Fans blow warm air out through this panel, the rear face of a 230 V portable power station, which also holds the charging inlets and the lower part of a hand hold. Sides are from the centreline, seen from behind; heights are from the ground; depths are behind its outer face. The opening is 248 mm wide, with lower corners of radius 30, from height 15 up to a grip, whose seam lies at 231 and rises at 32° beyond 88 to each side. A mains inlet needs a 27.5 x 32 hole, 60 right at 150. A solar connector needs 19 x 11.5, 60 left at 150, with screws 13.5 to each side. A mains board, 172 x 70 centred at 77, lies 11 deep; its six screws are 81 to each side at 48 and 106, and 26 right and 40 left at 106. Shelf screws arrive 20 deep, 106 to each side at 205. The fans' plate stands 57 deep, 172 wide, from 188 to the grip's ceiling at 278. No opening may pass a 12.5 ball. Make 20,000 a year.

The main risk is air that leaves the fans and turns back into the case. I therefore mould a shroud onto the panel: a floor at height 192 and a side 86 mm out on each hand, 1.4 mm thick at the mouth. It ends 0.4 mm short of the fans' plate, and the grip's ceiling covers its top. The sides slope to 2.6 mm below that ceiling at the mouth, so a little air can still leak back there.

The air leaves through the floor of the hand pocket, which is 46 mm deep. Its 79 slots are under 5 mm high and together open roughly 2,800 mm².

Pushing in a mains lead bends the face between its edges. Two ribs that reach 23 mm behind the outer face, at heights 128 and 172, run below and above both inlets.

Six bosses carry the mains board. The material is painted flame-retardant PC-ABS, with a 3 mm face that suits a snap-in mains inlet. Slots, shroud and bosses all lie along one pull, so the mould needs no sliding cores.

The part in build123d (millimetres):

```python
"""Rear panel, drawn at the case's front end: its outer face is at y = -206, x runs right as seen from outside, z is the height from the ground"""

import math
from functools import cache
from build123d import *

HALF_W, TIP, ROUND = 134, 220, 40  # half width, half length, radius of the corners and lower edges
BOTTOM = 5
WALL = 3
RIB = 1.4
PLAY = 0.2
FACE, KNEE, LEAN = 206, 237, 26  # the end faces lean out above the knee
PANEL_X, PANEL_LOW, PANEL_TOP, PANEL_R, ARCH_R = 124, 15, 263.5, 30, 36
PANEL_BACK, SKIRT, PANEL_LIP = 194.5, 2, 3
RIDGE = 301
TIES = [(x, y) for x in (-97, 97) for y in (-174, 174)]  # through-bolts, each tightened on a steel tube in an insulating sleeve
POCKET_X = 88
CEILING = 278
SCOOP = [(207, 95.5, 193, 38), (203, 89.5, 199.5, 34), (190, 87, 208, 31), (175, 86, 219.5, 22), (165, 85, 231, 12), (160, 83.5, 245, 5)]  # |y|, half width, lowest z, corner
SLOT_H, SLOT_Z, SLOT_PITCH, SLOT_ROWS = 4.2, 208, 7.7, (4, 5, 6, 7, 7, 7, 7)  # columns of each row, from the middle out
SLOT_COLUMNS = [(0, 12.5), (15.3, 11), (30, 11), (44, 9.5), (56, 8), (67, 7), (77.5, 6.5)]  # x, length
GRIP_SEAM = 231
GRIP_SEAM_ANGLE = 32
INLET_AT, INLET_CUT, SOLAR_AT, SOLAR_CUT = (60, 150), (27.5, 32), (-60, 150), (19, 11.5)  # IEC 60320 C14 and XT60
SOLAR_SCREWS, REAR_RIBS, REAR_RIB = (-13.5, 13.5), (128, 172), 23
MAINS_DEPTH = 11
MAINS_SCREWS = [(x, z) for x in (-81, 81) for z in (48, 106)] + [(-26, 106), (40, 106)]
DECK_Z = 188
DECK_T = 1.2
DECK_X = 114
DECK_REAR = 149
TAB_Y = 186
TAB_Z = 205
TAB_W = 11
FAN_WALL_W = 172
DECK_FLAT = DECK_X - 2 * DECK_T
TAB_X = DECK_FLAT - TAB_W / 2
SHROUD_Y = DECK_REAR + 2 * PLAY
SHROUD_Z = DECK_Z + 4
SMALL_PILOT = 2.3
PILOT = 3.3
FRONT = Plane.XZ.offset(FACE)
UP = (Align.CENTER, Align.CENTER, Align.MIN)


def tan(degrees):
    return math.tan(math.radians(degrees))


def block(x0, x1, y0, y1, z0, z1):
    return Solid.make_box(x1 - x0, y1 - y0, z1 - z0, Plane((x0, y0, z0)))


def cones(plane, points, d, length, draft=1.0, mode=Mode.ADD):
    """Bosses or wells of diameter d on the plane, which widen along its z."""
    with Locations(*[plane.location * Pos(p) for p in points]):
        Cone(d / 2, d / 2 + length * tan(draft), length, align=UP, mode=mode)


def bores(plane, points, d, depth):
    with Locations(*[plane.location * Pos(p) for p in points]):
        Cylinder(d / 2, depth, align=UP, mode=Mode.SUBTRACT)


def pilots(plane, points, d, depth):
    """Moulded holes for thread-forming screws."""
    cones(plane, points, d + 0.1, depth, -0.55, Mode.SUBTRACT)


def ribs(plane, points, size, height, mode=Mode.ADD):
    """Ribs with their tips on the plane, which thicken along its z."""
    grow = height * tan(0.6)
    long, wide = size[0] + 2 * grow, size[1] + 2 * grow
    with Locations(*[plane.location * Pos(*p, height / 2) * Rot(-90, 0, 0) for p in points]):
        Wedge(long, height, wide, grow, grow, long - grow, wide - grow, mode=mode)


def from_behind(points):
    return [(-x, y) for x, y in points]


@cache
def body(inset):
    """The case below the cover."""
    with BuildPart() as part:
        with Locations((0, 0, BOTTOM + inset)):
            Box(2 * (HALF_W - inset), 2 * (TIP - inset), RIDGE, align=UP)
        fillet(part.edges() - part.edges().group_by(Axis.Z)[-1], ROUND - inset)
    return part.part


@cache
def between_faces(inset):
    """What lies between the two end faces."""
    y, knee = FACE - inset, KNEE + inset * tan(LEAN / 2)
    with BuildPart() as part:
        with BuildSketch(Plane.YZ) as profile:
            Polygon((0, 0), (y, 0), (y, knee), (y + 80 * tan(LEAN), knee + 80), (0, knee + 80), align=None)
            fillet(profile.vertices().filter_by_position(Axis.Y, knee - 1, knee + 1), 20 + inset)
            mirror(about=Plane.YZ)
        extrude(amount=HALF_W + 60, both=True)
    return part.part


@cache
def panel_outline(inset, back=PANEL_BACK, draft=0.0):
    """The opening that the panel and its grip fill."""
    with BuildPart() as part:
        with BuildSketch(Plane.XZ.offset(back)) as outline:
            with Locations((0, (PANEL_LOW + PANEL_TOP) / 2)):
                Rectangle(2 * (PANEL_X - inset), PANEL_TOP - PANEL_LOW - 2 * inset)
            fillet(outline.vertices().group_by(Axis.Y)[0], PANEL_R - inset)
            fillet(outline.vertices().group_by(Axis.Y)[-1], ARCH_R - inset)
        extrude(amount=90, taper=draft)
    return part.part


@cache
def above_seam(lift, back=PANEL_BACK):
    """The grip's side of the slanted seams."""
    z, run = GRIP_SEAM + lift - (back - PANEL_BACK) * tan(3), 60
    with BuildPart() as part:
        with BuildSketch(Plane.XZ.offset(back)):
            Polygon((0, z), (POCKET_X, z), (POCKET_X + run, z + run * tan(GRIP_SEAM_ANGLE)), (POCKET_X + run, 340), (0, 340), align=None)
            mirror(about=Plane.YZ)
        extrude(amount=70, dir=(0, -1, -tan(3)))
    return part.part


@cache
def scoop(wall):
    """The hand pocket, grown by a wall."""
    with BuildPart() as part:
        for (y, half, z, r), back, down in zip(SCOOP, (0.7, 0.7, 0.6, 0.7, 0.85, 1), (0.7, 0.75, 0.8, 0.75, 0.55, 0.2)):
            with BuildSketch(Plane.XZ.offset(y - back * wall)):
                with Locations((0, z - down * wall)):
                    RectangleRounded(2 * (half + wall), 150, r + wall / 2, align=(Align.CENTER, Align.MIN))
        loft()
    return part.part


def over_pocket():
    """Above the pocket's walls, whose top falls toward the back."""
    return Pos(0, -PANEL_BACK, CEILING - PLAY) * Rot(-3, 0, 0) * block(-110, 110, -30, 60, 0, 150)


def panel_body(wall):
    """An end panel's face, skirt and tongue, solid."""
    with BuildPart() as part:
        add(body(WALL + PLAY + wall))
        add(block(-PANEL_X - PANEL_LIP, PANEL_X + PANEL_LIP, WALL - FACE + wall, -PANEL_BACK, PANEL_LOW - PANEL_LIP, 224 - wall), mode=Mode.INTERSECT)
        add(panel_outline(PLAY / 2 + wall, PANEL_BACK, 0.7))
        add(between_faces(wall * WALL / SKIRT), mode=Mode.INTERSECT)
    return part.part


@cache
def end_panel():
    """What the front and rear panels share."""
    with BuildPart() as pocket:
        add(scoop(WALL))
        add(between_faces(WALL / 2), mode=Mode.INTERSECT)
    with BuildPart() as slots:
        with BuildSketch(Plane.XZ.offset(SCOOP[-1][0] - 2 * WALL)):
            for row, count in enumerate(SLOT_ROWS):
                for x, long in SLOT_COLUMNS[:count]:
                    with Locations(*{(s * x, SLOT_Z + row * SLOT_PITCH) for s in (-1, 1)}):
                        SlotOverall(long + 0.4, SLOT_H + 0.4)
        extrude(amount=45, taper=0.6)
    with BuildPart() as panel:
        add(panel_body(0))
        add(panel_body(SKIRT), mode=Mode.SUBTRACT)
        add(pocket.part)
        add([scoop(0), above_seam(0), over_pocket()], mode=Mode.SUBTRACT)
        add(slots.part, mode=Mode.SUBTRACT)
        tabs = FRONT.offset(TAB_Y - FACE), [(-TAB_X, TAB_Z), (TAB_X, TAB_Z)]
        cones(*tabs, 8.5, FACE - TAB_Y - 2, 0.6)
        pilots(*tabs, PILOT, FACE - TAB_Y - 3)
    return panel.part


def cross_ribs(heights, deep):
    """They stiffen an end panel against the push and pull of plugs"""
    with BuildPart() as room:
        with BuildSketch():
            Polygon((0, -PANEL_BACK - 1), (116, -PANEL_BACK - 1), (100, -TIES[-1][1]), (0, -TIES[-1][1]), align=None)
            mirror(about=Plane.YZ)
        extrude(amount=KNEE)
        add(panel_body(SKIRT / 2))
    with BuildPart() as part:
        ribs(FRONT.offset(-deep), [(0, z) for z in heights], (2 * HALF_W, RIB), deep - WALL / 2)
        add(room.part, mode=Mode.INTERSECT)
    return part.part


screws = [(SOLAR_AT[0] + x, SOLAR_AT[1]) for x in SOLAR_SCREWS]
with BuildPart() as shroud:  # keeps the fans from blowing back into the case
    mouth, deep = Plane.XZ.offset(SHROUD_Y), FACE - SHROUD_Y - WALL / 2
    ribs(mouth, [(0, SHROUD_Z)], (FAN_WALL_W + RIB, RIB), deep)
    ribs(mouth, [(s * FAN_WALL_W / 2, (SHROUD_Z + CEILING) / 2) for s in (-1, 1)], (RIB, CEILING - SHROUD_Z), deep)
    add([scoop(WALL / 2), over_pocket()], mode=Mode.SUBTRACT)
with BuildPart() as panel:
    add([end_panel(), shroud.part, cross_ribs(REAR_RIBS, REAR_RIB)])
    cones(FRONT.offset(-MAINS_DEPTH), from_behind(MAINS_SCREWS), 6, MAINS_DEPTH - 2)
    pilots(FRONT.offset(-MAINS_DEPTH), from_behind(MAINS_SCREWS), SMALL_PILOT, MAINS_DEPTH - 2.2)
    cones(FRONT.offset(-9), screws, 6, 7)
    bores(FRONT.offset(-9), screws, SMALL_PILOT, 9)
    with BuildSketch(FRONT):
        for at, size in ((INLET_AT, INLET_CUT), (SOLAR_AT, SOLAR_CUT)):
            with Locations(at):
                RectangleRounded(*size, 1.5)
    extrude(amount=-WALL, mode=Mode.SUBTRACT)

result = panel.part
```
